Screws lie in a hopper beside the moving steps that lift them out. This wall keeps the store's weight off the steps, yet lets screws run through below it. Zero is the hopper's lip at the steps.

1. Screws: M6 x 20, 26 mm long with the head, 3.5 kg a litre.
2. Floor: rises from the lip at 36 degrees.
3. End walls: 370 mm apart, rim at 340 mm. A deflector rises at 60 degrees and meets one of them at 300.
4. Filling: from above, beginning 54 mm behind the lip, up to a level of 275 mm that the operator must be able to see.
5. Rejected screws drop in from an outlet 111 mm up, which reaches 25 mm behind the lip. The heap at the steps must not block it.
6. Dry, indoors; 150 hoppers a year, one in each.

The height of the lower edge decides how this wall works. At 90 mm it leaves a gap of 42 mm, square to the sloping floor, for screws to run through. They heap up at the steps to about that edge, 21 mm below the outlet for rejects.

The gap is tight: 42 mm is 1.6 screw lengths, and a slot should have about three, 78 mm, or screws can lock into an arch across it and starve the steps. A higher edge alone can't cure that, as 78 mm would put it at 134, above the outlet. So the hopper needs a knocker to break them loose. Under the gap its floor is a loose gate, so the designer of the end wall opposite the deflector is asked for an air knocker on the outside of that wall, 130 mm up, where this wall is welded to it and takes the blow. There is room for one 50 mm across and 80 mm long. Teed into the hose that raises the steps, it strikes once a stroke and needs no valve of its own. To pass the blow on, this wall's weld there runs unbroken from the lower edge up to 180 mm. The model has no knocker yet. Before the series is cut, a hopper with this wall welded so at the knocker, tacked in elsewhere, and the knocker at work must be run from full to empty, to show that one blow a stroke is enough.

The wall stands 50 mm behind the lip, just before the filling opening, so what is poured straight down lands behind it.

It is a flat 2 mm plate of 304, laser cut, welded to both end walls and passivated with the hopper. One edge is slanted at 60 degrees to stand on the deflector and be welded there. If the screws pressed like a liquid, the free edge would see 3,500 x 9.81 x 0.185 = 6.4 kPa. A strip 249 mm long then bends at 0.75 x 0.0064 x (249 / 2)² = 74 MPa, well within what 304 bears.

Three slots, 40 x 3 mm, mark the level at 275. They are too narrow for a 6 mm shank.

CAD program (build123d, mm):

```python
"""Hopper baffle. Welded between the end walls, and to the deflector, on which its slanted edge stands."""

from math import cos, radians, tan
from build123d import *

HERE = Location()
CUT = Mode.SUBTRACT
STEP_W = 200
HOPPER_T = 2
HOPPER_RUN = 220
HOPPER_FRONT = -270
HOPPER_KNEE = 160
HOPPER_H = 340
DEFLECTOR_SLOPE = 60
BAFFLE_X, BAFFLE_Z, FILL_Z, FILL_MARK, FILL_MARK_Y = -50, 90, 275, (40, 3), (-200, -130, -60)
HOPPER_TOE = HOPPER_T * HOPPER_KNEE / HOPPER_RUN
DEFLECTOR_TOP = HOPPER_TOE + (-HOPPER_FRONT - STEP_W / 2) * tan(radians(DEFLECTOR_SLOPE))


def outline(points):
    """A sketch through (u, v) or (u, v, corner radius)."""
    with BuildSketch() as sketch:
        Polygon(*[p[:2] for p in points], align=None)
        for u, v, radius in (p for p in points if len(p) == 3):
            fillet(sketch.vertices().sort_by_distance((u, v, 0))[0], radius)
    return sketch.sketch


def prism(axis, points, start, end, mode=Mode.ADD, place=HERE):
    """An outline drawn out along X (points are y, z), Y (x, z) or Z (x, y)."""
    plane, sign = {"X": (Plane.YZ, 1), "Y": (Plane.XZ, -1), "Z": (Plane.XY, 1)}[axis]
    plane = Plane(place * plane.offset(sign * start).location)
    extrude(plane * outline(points), amount=sign * (end - start), dir=plane.z_dir, mode=mode)


slope = radians(DEFLECTOR_SLOPE)
corner = DEFLECTOR_TOP + HOPPER_T / cos(slope)
with BuildPart() as part:
    prism("X", [(HOPPER_FRONT, corner), (HOPPER_FRONT + (corner - BAFFLE_Z) / tan(slope), BAFFLE_Z), (STEP_W / 2, BAFFLE_Z),
                (STEP_W / 2, HOPPER_H), (HOPPER_FRONT, HOPPER_H)], BAFFLE_X - HOPPER_T, BAFFLE_X)
    with BuildSketch(Plane.YZ.offset(BAFFLE_X)), Locations(*[(y, FILL_Z) for y in FILL_MARK_Y]):
        SlotOverall(*FILL_MARK)
    extrude(amount=-HOPPER_T, mode=CUT)

result = part.part
```
